Requirements for the sliding jaw of a child's vise, 20,000 a year, measured from the screw's axis:

- The screw's hub, 35 mm across, pushes on its outer face. Next to the hub the screw has a journal 23 mm across and 14 long, with a groove in the middle of the jaw's thickness, 5 mm wide and 16 mm across at its floor. The screw turns in the jaw and must draw it back when unscrewed.
- Nothing wider than the 18 mm screw may show on the gripping side.
- Two beech guide rods, 10 mm nominal and 85 long, are fixed in it 48 mm either side and stand 75 mm out of the gripping face.
- The fixed jaw opposite is 140 x 54 mm.
- Grip: 100 N, at worst on work held at one end.
- 4 mm beech dowels, 25 long, are in stock.

The journal is 14 mm long and must stay hidden. The jaw as drawn misses this: it is 15 mm thick, so the journal ends 1 mm inside the gripping face, but it can be seen in the open bore. The jaw must become 18 mm thick, with the 3 mm added on the gripping side, the 24 mm bore stopped 15 mm from the outer face and a 19 mm hole for the screw through the rest. The cross holes stay 7.5 mm from the outer face, in line with the groove, and the 18 mm part of the screw must be 3 mm longer for the vise to open as far. Plywood suits it: a large bore, two sockets and cross holes would invite solid wood to split along the grain.

It measures 120 x 48 mm, inside the fixed jaw's outline. The 24 mm bore gives the journal 1 mm of play and leaves 12 mm of wood above and below. Work gripped at one end gives at most 100 x 60 = 6 N m there, about 7 MPa.

To pull the jaw back, two stock dowels cross the bore 10.25 mm either side of the axis and run in the screw's groove. They go in from the lower edge through 4 mm holes, 36.5 deep, and are held for about 6 mm at each end. Clamping force bypasses them, since the hub pushes on the face.

The rod sockets are 10 mm deep and blind, so the outer face stays whole. Corners are R5 and the outer rim R2. Routed, drilled in a jig, tumbled, painted.

The part in CadQuery (millimetres):

```python
"""Moving jaw."""

import cadquery as cq

EDGE_R = 2
PLAY = 0.5
JAW_L, JAW_H, JAW_T, JAW_R = 120, 48, 15, 5
ROD_D = 10
JAW_HOLE = 24
GARTER_D = 16
PIN_D = 4
PIN_L = 25
PIN_X = (GARTER_D + PLAY + PIN_D) / 2
GUIDE_X = 48
GUIDE_SEAT = 10

jaw = (
    cq.Workplane("XY")
    .box(JAW_L, JAW_H, JAW_T, centered=(True, True, False))
    .edges("|Z")
    .fillet(JAW_R)
    .faces(">Z")
    .edges()
    .fillet(EDGE_R)
)

bore = cq.Workplane("XY").circle(JAW_HOLE / 2).extrude(JAW_T)

guide_seats = (
    cq.Workplane("XY")
    .pushPoints([(-GUIDE_X, 0), (GUIDE_X, 0)])
    .circle(ROD_D / 2)
    .extrude(GUIDE_SEAT)
)

pin_holes = (
    cq.Workplane("XZ", origin=(0, -JAW_H / 2, JAW_T / 2))
    .pushPoints([(-PIN_X, 0), (PIN_X, 0)])
    .circle(PIN_D / 2)
    .extrude(-(JAW_H + PIN_L) / 2)
)

result = jaw.cut(bore).cut(guide_seats).cut(pin_holes)
```
